The top of our steel oil tank is only 3 mm thick, too thin to hold a removable cover tightly. Design the frame that stiffens the edge of its hand opening and gives the cover something to seal on and fasten to.

The opening is 138 × 312 mm with 10 mm corner radii. Beside one long edge there are 34 mm of flat tank top; elsewhere there is more. A flat rubber gasket, 2 mm thick and squeezed to 1.6 mm, lies on your frame, and a 4 mm steel cover on that. Both will copy your outline and hole pattern.

The tank isn't pressurised, but hot oil splashes against the cover when the vehicle moves. Mechanics open it with hand tools to clean the tank. We need 30 a year.

Thread depth sets the thickness. An M6 × 12 screw passes 4 mm of cover and 1.6 mm of gasket, which leaves 6.4 mm for the thread. An 8 mm plate holds all of that, and the screw stops short of the tank sheet below.

The frame follows the opening with a rim 24 mm wide, so it measures 186 × 360 mm outside and keeps 10 mm from the tank's edge. The threads run along the middle of the rim, with 9 mm of flat on either side for the gasket.

Ten M6 threads are spaced 112 mm apart on the long sides and 81 mm on the short ones, close enough for a 4 mm cover to press the rubber evenly.

It is laser cut from S235, tapped, and welded to the tank of the same steel. The weld runs unbroken round the edge of the opening: the threads go right through the frame, and oil that crept under it would climb them and leak out past the screws.

The model, in build123d:

```python
"""Clean-out ring: the frame round the oil tank's hand opening.

The origin is the middle of the tank's top, on its surface, and z points up.
The opening's middle lies at CLEANOUT_AT, and its edge with 34 mm of flat beside it toward +x.
"""

from build123d import *

SIDES = (-1, 1)
CLEANOUT_AT = (62, 45)
CLEANOUT = (186, 360)
CLEANOUT_RIM = 24
CLEANOUT_RING_T = 8


def bolt_square(w, h, centre=(0, 0)):
    return [(centre[0] + i * w / 2, centre[1] + j * h / 2) for i in SIDES for j in SIDES]


def holes(points, d):
    """Round holes in the open sketch."""
    with Locations(*points):
        Circle(d / 2, mode=Mode.SUBTRACT)


def about(size, centre=0):
    return centre - size / 2, centre + size / 2


def cleanout_screws():
    w, h = (size - CLEANOUT_RIM for size in CLEANOUT)
    return bolt_square(w, h, CLEANOUT_AT) + bolt_square(w, h / 3, CLEANOUT_AT) + [(CLEANOUT_AT[0], y) for y in about(h, CLEANOUT_AT[1])]


t = CLEANOUT_RING_T
screw_d = 6

with BuildPart() as frame:
    with BuildSketch():
        with Locations(CLEANOUT_AT):
            RectangleRounded(*CLEANOUT, 8)
            RectangleRounded(*(size - 2 * CLEANOUT_RIM for size in CLEANOUT), 10, mode=Mode.SUBTRACT)
        holes(cleanout_screws(), screw_d)
    extrude(amount=t)

result = frame.part
```
